Design the hub that joins a robot's wrist head to its bend drive. Zero is the face against the head; positive runs toward the drive.
- Head: 81 mm bore to centre in, 2 mm deep; twelve M4 on a 110 mm circle, every 18° from 81° to 279°.
- Shaft seal, 120 mm inside, with its lip at about 4.6. Behind it, from 6 to 9.5, the fixed housing narrows to 92 mm.
- Crossed roller bearing, 70 mm bore, starting at 9.5. The gear's own pilot fills its far half.
- Ring gear: against a face at 16, over a 0.3 mm shim ring, 61 to 69.5 mm across, that sets the mesh; twelve M4 on 56 mm, every 30° from 15°, plus one 4 mm locating pin on that circle at 0°.
- A second shaft passes through the middle in a 47 × 12 bearing, from −2 to 10, with a 31 mm spacer behind it.

The drive peaks at 170 N m and reverses all day. Grease on one side, welding dust on the other. 1,200 a year.

One turned piece carries two bearings, a seal track and two bolted joints, all of which must run true to each other. C45 steel holds M4 threads well and can be ground where the bearing sits and the seal runs. Plain C45 is too soft for the seal track: it has about 200 HB, and a lip in welding dust needs 55 HRC, or it wears a groove and leaks. So the track is induction hardened to 55 HRC, 1 mm deep, before it is ground. The head's holes are drilled after the hardening, as their threads come within 3 mm of the track and so thin a wall could overheat; 2 mm of soft steel stays between threads and case.

The 120 mm flange is both seal track and bolt flange. It is only 5.5 mm thick, which just covers the lip and gives the head screws 1.4 diameters of thread, enough in steel. A 78 mm shoulder stops the 70 mm bearing, whose seat is 0.02 mm over size for a light press.

The inner bore takes the 47 mm bearing, then narrows to 41 mm as its stop and still clears the spacer.

At the gear, twelve M4 at 6 kN and a friction of 0.12 hold 12 × 6 × 0.12 × 28 = 242 N m, above the 170 N m peak. The shim bears outside the screws, so 28 mm is a safe lever. The pin only sets the angle. Bearing bore and gear threads leave under 3 mm between them, so neither can grow.

The part in CadQuery (millimetres):

```python
"""Bend hub. It stands along z, which points toward the drive; the brief's zero, the face against the head, is at z = 45."""

import math
import cadquery as cq

PRESS = 0.04  # interference of a press fit, on the shaft
SNUG = 0.01  # interference of a small bearing's outer ring, off the bore
SLIP = 0.04  # clearance of a pilot, off the shaft
LEAD_IN = 0.4
PITCH = {3: 0.5, 4: 0.7, 5: 0.8, 6: 1, 8: 1.25, 10: 1.5, 12: 1.75, 16: 2}


def blind_hole(size, depth, drill, more):
    """A hole down from the origin, with the drill that goes before the tap or reamer going deeper by more."""
    r, end = drill / 2, depth + more
    return (
        cq.Workplane("XZ")
        .polyline([
            (0, 0), (size / 2, 0), (size / 2, -depth), (r, -depth), (r, -end),
            (0, -end - r * math.tan(math.radians(20))),
        ])
        .close()
        .revolve(360, (0, 0), (0, 1))
        .val()
    )


BEND_BEARING, BEND_SEAL = (70, 100, 13), (120, 130, 5)
BEND_SEAT = -54.5
CROSS_BEARING = (25, 47, 12)
HEAD_HALF = 45
MITRE_ROOM = 81
HUB_FLANGE, HUB_END = 50.5, 61
BEND_RING_CIRCLE, BEND_PIN_IN = 56, 5.5
CROSS_SEAT = HEAD_HALF - 2
CROSS_GAP = CROSS_SEAT + CROSS_BEARING[2]  # start of the spacer behind the second shaft's bearing

pilot = (MITRE_ROOM - SLIP) / 2
rim = BEND_SEAL[0] / 2
shoulder = 78 / 2
journal = (BEND_BEARING[0] + PRESS / 2) / 2
bearing_bore = (CROSS_BEARING[1] - SNUG) / 2
bore = 41 / 2

# The seal track, on the flange's rim, is induction hardened to 55 HRC, 1 mm deep, before the head screws' holes are drilled, and then ground.
hub = (
    cq.Workplane("XZ")
    .polyline([
        # outside, from the head upward
        (pilot - LEAD_IN, CROSS_SEAT),
        (pilot, CROSS_SEAT + LEAD_IN),
        (pilot, HEAD_HALF),
        (rim - LEAD_IN, HEAD_HALF),
        (rim, HEAD_HALF + LEAD_IN),
        (rim, HUB_FLANGE - LEAD_IN),
        (rim - LEAD_IN, HUB_FLANGE),
        (shoulder, HUB_FLANGE),
        (shoulder, -BEND_SEAT - LEAD_IN),
        (shoulder - LEAD_IN, -BEND_SEAT),
        (journal, -BEND_SEAT),
        (journal, HUB_END - LEAD_IN),
        (journal - LEAD_IN, HUB_END),
        # bore, back down
        (bore + LEAD_IN, HUB_END),
        (bore, HUB_END - LEAD_IN),
        (bore, CROSS_GAP + LEAD_IN),
        (bore + LEAD_IN, CROSS_GAP),
        (bearing_bore, CROSS_GAP),
        (bearing_bore, CROSS_SEAT + LEAD_IN),
        (bearing_bore + LEAD_IN, CROSS_SEAT),
    ])
    .close()
    .revolve(360, (0, 0), (0, 1))
)

# head screws
head_screws = (
    cq.Workplane("XY", origin=(0, 0, CROSS_SEAT))
    .polarArray(55, 81, 18, 12, fill=False)
    .circle(4 / 2)
    .extrude(HUB_FLANGE - CROSS_SEAT)
)

# ring gear screws
tapped = blind_hole(4, 8, 4 - PITCH[4], 2 * PITCH[4])
ring_screws = (
    cq.Workplane("XY", origin=(0, 0, HUB_END))
    .polarArray(BEND_RING_CIRCLE / 2, 15, 360, 12)
    .eachpoint(lambda loc: tapped.moved(loc), True)
)

# ring gear pin
reamed = blind_hole(4, BEND_PIN_IN + 0.5, 3.8, 1)
ring_pin = cq.Workplane(obj=reamed).translate((BEND_RING_CIRCLE / 2, 0, HUB_END))

result = hub.cut(head_screws).cut(ring_screws).cut(ring_pin)
```
